Datum: the A5 axis and the arm's middle plane. This housing swings ±120° about A5 and carries the last axis with the tool.

Left: the A5 reducer's case enters, 224 mm across, with 20 M8 screws on a 248 mm circle and its seat 160 mm out. Front: the A6 reducer, with a 190 mm spigot, 20 M8 on 224 mm, seat 185 mm ahead. Right: two 70 mm shaft cartridges, their 98 mm flanges seated 110 mm out, lie on A5 and 130 mm ahead. Each is held by four M6 screws on an 84 mm circle, at 45°. An idler's M12 screw stands midway, and a cover with ten M6 screws closes these gears at 125 mm. A 66 mm gear turns behind the A6 reducer.

The wrist head stays still inside: 142 mm across, ending 76 mm to the right, widening to 216 mm at the left. Its neck runs aft, 126 mm across as far as 120 mm back, then widening to 152 mm at 240 mm.

Peak torque is 9.6 kNm. Oil inside, water jets outside. 400 a year.

Two reducers, two cartridges and an idler must stay in line while 9.6 kNm passes through, so I want one stiff piece. Ductile iron is more than twice as stiff as aluminium and holds the many M8 threads well. Sand casting forms the fork and its oil passages; machining then needs four sides.

The left cheek takes the torque. At 130 mm ahead of the axis it is about 66 mm thick and 180 mm high, or 356 cm³: 27 MPa. A 274 mm ring round the reducer's bore carries the screws.

The right cheek runs from 80 to 125 mm, which clears the head by 4 mm and leaves depth for the cartridge seats. A 72 mm tunnel joins the second cartridge to the A6 reducer.

At the ends of the swing the neck would strike the casting, so it is relieved there at 67 mm radius, widening with the neck toward 80 mm, and set 2° past the range. That leaves 4 mm.

CAD program (FreeCAD, mm):

```python
"""Swing housing."""

import math
import FreeCAD as App
import Part
from FreeCAD import Vector

RANGE = {"A1": (-185, 185), "A2": (-130, 20), "A3": (-100, 144), "A4": (-350, 350), "A5": (-120, 120), "A6": (-350, 350)}


def pos(x, y, z):
    return App.Placement(Vector(x, y, z), App.Rotation())


def rot(axis, angle):
    return App.Placement(Vector(0, 0, 0), App.Rotation(axis, angle))


X, Y, Z = Vector(1, 0, 0), Vector(0, 1, 0), Vector(0, 0, 1)
UP, DOWN = App.Placement(), rot(X, 180)
FORE = App.Placement(Vector(0, 0, 0), App.Rotation(Y, Z, X, "ZXY"))
AFT = App.Placement(Vector(0, 0, 0), App.Rotation(Y, Vector(0, 0, -1), Vector(-1, 0, 0), "ZXY"))
RIGHT, LEFT = rot(X, 90), rot(X, -90)
LEAD_IN = 0.5
PITCH = {4: 0.7, 5: 0.8, 6: 1, 8: 1.25, 10: 1.5, 12: 1.75, 16: 2, 24: 3}
TAP_DRILL = {4: 3.3, 5: 4.2, 6: 5, 8: 6.8, 10: 8.5, 12: 10.2, 16: 14, 24: 21}


def placed(shape, at):
    return shape.transformed(at.toMatrix())


def along(z):
    return pos(0, 0, z)


def evenly(count, first=0):
    return [first + 360 * k / count for k in range(count)]


def polar(r, angle):
    return r * math.cos(math.radians(angle)), r * math.sin(math.radians(angle))


def circle_of(pcd, angles, at=UP, way=UP):
    return [at * pos(*polar(pcd / 2, a), 0) * way for a in angles]


def turn(profile, at=UP):
    """Revolves the corners (r, z) of an outline about the z of at."""
    face = placed(Part.Face(outline(profile)), RIGHT)
    return placed(face.revolve(Vector(0, 0, 0), Z, 360), at)


def outline(corners):
    """A closed wire through corners (x, y), or (x, y, fillet); a negative fillet is a chamfer."""
    points, ends, edges = [Vector(c[0], c[1], 0) for c in corners], [], []
    for k, (p, c) in enumerate(zip(points, corners)):
        come = (p - points[k - 1]).normalize()
        go = (points[(k + 1) % len(points)] - p).normalize()
        size = c[2] if len(c) > 2 else 0
        half = come.getAngle(go) / 2
        run = -size if size < 0 else size * math.tan(half)
        middle = p + (go - come).normalize() * (size / math.cos(half) - size) if size > 0 else None
        ends.append((p - come * run, middle, p + go * run))
    for (a, middle, b), (c, _, _) in zip(ends, ends[1:] + ends[:1]):
        if (b - a).Length > 1e-6:
            edges.append((Part.LineSegment(a, b) if middle is None else Part.Arc(a, middle, b)).toShape())
        if (c - b).Length > 1e-6:
            edges.append(Part.LineSegment(b, c).toShape())
    return Part.Wire(edges)


def slab(corners, z0, z1, at=UP, edge=0):
    """Extrudes an outline from z0 to z1; edge rounds the rim at z1."""
    solid = placed(Part.Face(outline(corners)), along(z0)).extrude(Vector(0, 0, z1 - z0))
    if edge:
        solid = solid.makeFillet(edge, [e for e in solid.Edges if abs(e.CenterOfMass.z - z1) < 1e-4])
    return placed(solid, at)


def disc(d, z0, z1, at=UP):
    """A cylinder."""
    return placed(Part.makeCylinder(d / 2, z1 - z0, Vector(0, 0, z0)), at)


def bore(d, depth, at):
    """A seat that goes into the face at `at` along its -z, with a lead-in."""
    r = d / 2
    return turn([(0, -depth), (r, -depth), (r, -LEAD_IN), (r + LEAD_IN, 0), (0, 0)], at)


def eased(rows, count):
    """Rows at even steps of their first size, on curves that pass through the given ones without overshooting."""
    rates = [[(v - u) / (b[0] - a[0]) for u, v in zip(a, b)] for a, b in zip(rows, rows[1:])]
    slopes = [rates[0], *([2 * p * q / (p + q) if p * q > 0 else 0 for p, q in zip(a, b)] for a, b in zip(rates, rates[1:])), rates[-1]]
    for i in range(count):
        x = rows[0][0] + (rows[-1][0] - rows[0][0]) * i / (count - 1)
        k = min(sum(r[0] <= x for r in rows), len(rows) - 1) - 1
        h = rows[k + 1][0] - rows[k][0]
        t = (x - rows[k][0]) / h
        yield [(1 + 2 * t) * (1 - t) ** 2 * a + t * (1 - t) ** 2 * h * p + t * t * (3 - 2 * t) * b + t * t * (t - 1) * h * q
               for a, b, p, q in zip(rows[k], rows[k + 1], slopes[k], slopes[k + 1])]


def flow(rows, count=12):
    """Lofts a body along x through rows (x, y0, y1, z0, z1, corner radius, lean); by lean the section is narrower at y0."""
    runs = [0]
    for a, b in zip(rows, rows[1:]):
        runs.append(runs[-1] + math.hypot(b[0] - a[0], b[4] - a[4]))
    sections = []
    for _, x, y0, y1, z0, z1, r, lean in eased([(run, *row) for run, row in zip(runs, rows)], count):
        wire = outline([(y0, z0 + lean, r), (y1, z0, r), (y1, z1, r), (y0, z1 - lean, r)])
        sections.append(placed(wire, FORE * along(x)))
    return Part.makeLoft(sections, True, True)


def tapped(places, m, tap_depth):
    return [(at, TAP_DRILL[m], math.ceil(tap_depth + 2.5 * PITCH[m]), m, tap_depth) for at in places]


def drill(part, holes):
    cutters = []
    for at, d, depth, tap, tap_depth in holes:
        cutters.append(turn([(0, -depth - 0.3 * d), (d / 2, -depth), (d / 2, -tap_depth), (tap / 2, -tap_depth), (tap / 2, 0), (0, 0)], at))
    return part.cut(cutters)


def on(frame, places):
    return [frame * at for at in places]


class A5_UNIT:
    case = 224
    flange = (88, 100)
    case_bolts = (8, 35, 248, evenly(20, 9))


class A6_UNIT:
    rim = 244
    flange = (55, 73)
    spigot = 190
    case_bolts = (8, 30, 224, [a + b for a in evenly(4, 45) for b in (-18, -9, 0, 9, 18)])


SPIGOT = 6
A5_FACE = 72
A6_FACE = 258
A5_AT = pos(0, A5_FACE, 0) * LEFT
A6_AT = pos(A6_FACE, 0, 0) * AFT


def case_bolts(unit, z, way=UP):
    return circle_of(*unit.case_bolts[2:], along(z), way)


class CROSS_GEAR:
    module = 2.5
    teeth = 26


class IDLER:
    module = 2.5
    teeth = 26


def centres(a, b):
    return a.module * (a.teeth + b.teeth) / 2


CROSS_PITCH = 2 * centres(CROSS_GEAR, IDLER)  # A5 to the second cross shaft
CROSS_LINES = [pos(x, 0, 0) * RIGHT for x in (0, CROSS_PITCH)]
IDLER_LINE = pos(CROSS_PITCH / 2, 0, 0) * RIGHT


class OIL_PLUG:  # DIN 908
    d = 16
    pitch = 1.5
    long = 12


def plug_holes(places, depth):
    return [(at, OIL_PLUG.d - OIL_PLUG.pitch, depth, OIL_PLUG.d, OIL_PLUG.long + 4) for at in places]


class FORK:
    right = (80, 125)
    left = (85, 160)
    cheek = 88
    ring = 274
    front = A6_FACE - A6_UNIT.flange[1]
    bridge = 112
    boss = 86
    gears = 72


CHEEK_ROWS = [(20, 87, 157, -132, 132, 8, 0), (75, 87, 156, -116, 116, 10, 0), (130, 80, 146, -90, 90, 14, 0), (178, 60, 112, -50, 50, 16, 0)]


class CARTRIDGE:
    d = 70
    flange = 98
    seat = 110
    pcd = 84
    depths = (40, 66)


CARTRIDGE_SCREWS = circle_of(CARTRIDGE.pcd, evenly(4, 45), along(CARTRIDGE.seat))
COVER_SCREWS = [RIGHT * pos(x, s * z, FORK.right[1]) for x, z in ((-66, 36), (-14, 74), (50, 74), (116, 74), (172, 46)) for s in (-1, 1)]
SWING_PLUG = rot(X, -15) * pos(168, 0, A6_UNIT.rim / 2)  # drains the wrist when A4 is turned over
SWING_HOLES = (tapped(on(A5_AT, case_bolts(A5_UNIT, A5_UNIT.flange[0])), 8, 18) + tapped(on(A6_AT, case_bolts(A6_UNIT, A6_UNIT.flange[1], DOWN)), 8, 15)
               + tapped([a * b for a in CROSS_LINES for b in CARTRIDGE_SCREWS], 6, 15) + tapped(COVER_SCREWS, 6, 15)
               + tapped([IDLER_LINE * along(FORK.right[1])], 12, 21) + plug_holes([SWING_PLUG], 92))


def cheek_outline():
    """The right cheek and its cover."""
    rear, front, half = -84, FORK.front, FORK.cheek
    return [(rear, -half, 80), (front, 4 - half, 46), (front, half - 4, 46), (rear, half, 80)]


def swing_casting():
    f = FORK
    fork = turn([(0, f.bridge), (80, f.bridge), (A6_UNIT.rim / 2, f.bridge + 40), (A6_UNIT.rim / 2, f.front), (0, f.front)], FORE)
    fork = fork.fuse(turn([(0, -30), (f.boss / 2, -30, 20), (f.boss / 2, 90), (0, 90)], CROSS_LINES[1])).removeSplitter()
    fork = fork.fuse(flow(CHEEK_ROWS, count=10)).removeSplitter()
    for way in (-1, 1):  # room for the wrist body's neck at the ends of the swing
        fork = fork.cut(turn([(0, 0), (67, 0), (67, 125, 300), (80, 240), (0, 240)], rot(Y, way * (180 - RANGE["A5"][1] - 2)) * FORE))
    fork = fork.cut(turn([(0, -f.right[0]), (78, -f.right[0]), (78, 6), (88, 27), (114, 46), (114, f.left[0]), (0, f.left[0])], LEFT))
    fork = fork.fuse(turn([(0, f.left[0]), (f.ring / 2, f.left[0], -4), (f.ring / 2, f.left[1]), (0, f.left[1])], LEFT)).removeSplitter()
    fork = fork.fuse(slab(cheek_outline(), f.right[1], f.right[0], RIGHT, edge=6)).removeSplitter()
    fork = fork.cut(bore(A5_UNIT.case, f.left[1] - f.left[0] + 6, LEFT * along(f.left[1])))
    fork = fork.cut(bore(A6_UNIT.spigot, SPIGOT, FORE * along(f.front)))
    fork = fork.cut(disc(f.gears, CROSS_PITCH - 8, f.front + 9, FORE))
    for line, deep in zip(CROSS_LINES, CARTRIDGE.depths):
        fork = fork.cut(bore(CARTRIDGE.flange + 2, f.right[1] - CARTRIDGE.seat, line * along(f.right[1])))
        fork = fork.cut(bore(CARTRIDGE.d, deep, line * along(CARTRIDGE.seat)))
    fork = fork.cut(disc(CARTRIDGE.d - 1, 14, 52, CROSS_LINES[1]))
    return fork.removeSplitter()


result = drill(swing_casting(), SWING_HOLES).removeSplitter()
Part.show(result)
```
